Beside the chamber opening of a process machine, the sheet-metal control panels end in a free edge. An upright is needed behind that edge.

- It stands between a steel sill and a steel top rail, 850 mm apart, both 50 mm deep from front to back.
- The panels' back face is 22 mm behind the rails' front. The upright touches it there.
- Its right side is level with the opening's edge. Nuts on the panels' back leave it 21 mm of width from there.
- A light cover sheet is screwed to its left side with three M4 screws, 50, 350 and 650 mm above the sill and 10 mm behind the panels' back.
- A hand may push on it with 200 N at mid-height.
- It is painted with the frame; 12 are needed a year.

From 22 mm back, the rails leave 28 mm to stand on. A 20 x 20 x 2 square tube fits there with room for a weld all round, and it puts the M4 screws in the middle of its side face. With both ends welded, 200 N at mid-height gives 200 x 850 / 8 = 21 N m. Over a section modulus of 740 mm³ that is 29 MPa, and the tube bends about 0.4 mm, so the panel edge feels firm.

It is S235, like the rails it is welded to, sawn to 850 mm. The three M4 threads are cut straight into the 2 mm wall. That is barely three turns, enough for a cover sheet that carries nothing.

The part in build123d (millimetres):

```python
"""Mullion."""

from build123d import *

ORIGIN = Location()
LEFT = Rot(90, -90, 0)


def within(at, places):
    """The places as the piece that stands at `at` sees them."""
    return [at.inverse() * place for place in places]


def length(span):
    return span[1] - span[0]


THIN = 1.5
SHEET = 2
SILL_Z = 950
TOP_Z = 1850
RAIL = 50
FASCIA_Y = 20
MOUTH_X = (303, 950)
MULLION_W = 20  # the frame's upright behind the edge of the control fascias
MULLION = Pos(MOUTH_X[0] - MULLION_W / 2, FASCIA_Y + SHEET + MULLION_W / 2, SILL_Z)
FILLER_SCREWS = [MULLION * Pos(-MULLION_W / 2 - THIN, 0, z) * LEFT for z in (50, 350, 650)]
CUT = Mode.SUBTRACT
HANGING = (Align.CENTER, Align.CENTER, Align.MAX)


def slab(wide, high, zs, radius=0, at=ORIGIN, mode=Mode.ADD):
    with BuildSketch(Plane(at).offset(zs[0]), mode=Mode.PRIVATE) as outline:
        RectangleRounded(wide, high, radius) if radius else Rectangle(wide, high)
    extrude(outline.sketch, length(zs), mode=mode)


def drill(places, d, depth):
    """Holes from each place down its own z axis."""
    with Locations(*places):
        Cylinder(d / 2, depth, align=HANGING, mode=CUT)


with BuildPart() as mullion:
    slab(MULLION_W, MULLION_W, (0, TOP_Z - RAIL - SILL_Z), SHEET + 0.5)
    slab(MULLION_W - 2 * SHEET, MULLION_W - 2 * SHEET, (0, TOP_Z), 0.5, mode=CUT)
    drill(within(MULLION, FILLER_SCREWS), 4, MULLION_W / 2)

result = mullion.part
```
